A combine's satellite receiver must stand on the front rim of a folding grain tank extension. One bracket per kit, 200 a year.

Measure from the rim's top outer edge, at the middle of the panel. The rim's outer face drops 50 mm, and from there the sheet runs down and inward at 27°. The rim has two 9 mm holes, 42 mm either side of the middle and 32 mm down, for 5/16 in bolts.

The receiver needs a level seat at rim height. It is held by two 5/16 in bolts 84 mm apart, 62 to 70 mm outward depending on its make. It weighs up to 3 kg; allow five times its weight for shaking. The panel's sheet is only 2 mm thick, so the bracket shouldn't rely on the rim alone against nodding. Outdoors, -30 to 60 °C.

With the receiver hung 66 mm outside the rim, nodding is the problem. I use one strip of 3 mm S235, 126 mm wide, folded twice: a level shelf, a web against the rim's outer face, and a foot that runs 70 mm back under the sloping sheet. When the receiver pushes the shelf down, the foot presses up against the sheet and helps the two bolts.

Five times 3 kg is about 150 N, so 150 × 66 = 9.9 N·m. The weakest section is the web at its bolt holes, 108 × 3 mm, at 61 MPa.

The shelf is 88 mm deep. Its two slots, 9 × 20 mm, let the receiver's bolts sit from 60 to 71 mm out. The foot has a like pair of slots. The free corners are rounded to 12 mm. It is laser cut and needs only two strokes on the press brake.

CAD program (OpenSCAD, mm):

```openscad
/* GPS bracket. Drawn from the rim's top outer edge. */

$fn = 96;

HANDS = [-1, 1];
PLATE = 3;
BEND = 3;
BOLT_HOLE = 9;  // for 5/16 in bolts
BOLT_SLOT = 20;
SLOPE = 27;
RIM_LEG = 50;
SIN = sin(SLOPE);
COS = cos(SLOPE);
GPS_W = 126;
GPS_SHELF = 88;
GPS_R = 12;
GPS_SLOT_IN = 22;
GPS_FOOT = 70;
GPS_BOLT = 42;
GPS_DOWN = 32;
EPS = 0.01;

toe = [-GPS_FOOT * COS, -RIM_LEG - GPS_FOOT * SIN];

// Centres of the two bends, as [y, z]
rim_bend = [BEND + PLATE, -BEND - PLATE];
knee_bend = [-BEND, -RIM_LEG + BEND * COS / (1 + SIN)];

function arc(centre, r, from, to) =
    let (steps = ceil($fn * abs(to - from) / 360))
    [for (i = [0:steps])
        let (a = from + (to - from) * i / steps)
        centre + r * [cos(a), sin(a)]];

module profile() {
    polygon(concat(
        [[GPS_SHELF, 0]],
        arc(rim_bend, BEND + PLATE, 90, 180),
        arc(knee_bend, BEND, 0, SLOPE - 90),
        [toe, toe + PLATE * [SIN, -COS]],
        arc(knee_bend, BEND + PLATE, SLOPE - 90, 0),
        arc(rim_bend, BEND, 180, 90),
        [[GPS_SHELF, -PLATE]]
    ));
}

module slot() {
    hull()
        for (end = [-1, 1])
            translate([0, end * (BOLT_SLOT - BOLT_HOLE) / 2])
                circle(d = BOLT_HOLE);
}

// Waste outside the rounded corner at +x
module corner() {
    difference() {
        translate([GPS_W / 2 - GPS_R, -EPS])
            square(GPS_R + EPS);
        translate([GPS_W / 2 - GPS_R, GPS_R])
            circle(GPS_R);
    }
}

// Slots and rounded corners of a plate whose end lies on the x axis,
// with its top at z = 0 and y running inwards
module end_cuts() {
    translate([0, 0, -PLATE - EPS])
        linear_extrude(PLATE + 2 * EPS)
            for (hand = HANDS) {
                translate([hand * GPS_BOLT, GPS_SLOT_IN])
                    slot();
                mirror([hand < 0 ? 1 : 0, 0])
                    corner();
            }
}

difference() {
    rotate([90, 0, 90])
        linear_extrude(GPS_W, center = true)
            profile();

    // Rim bolts
    for (hand = HANDS)
        translate([hand * GPS_BOLT, -EPS, -GPS_DOWN])
            rotate([-90, 0, 0])
                cylinder(d = BOLT_HOLE, h = PLATE + 2 * EPS);

    // Shelf
    translate([0, GPS_SHELF, 0])
        rotate([0, 0, 180])
            end_cuts();

    // Foot
    translate([0, toe[0], toe[1]])
        rotate([SLOPE, 0, 0])  // y up the slope
            end_cuts();
}
```
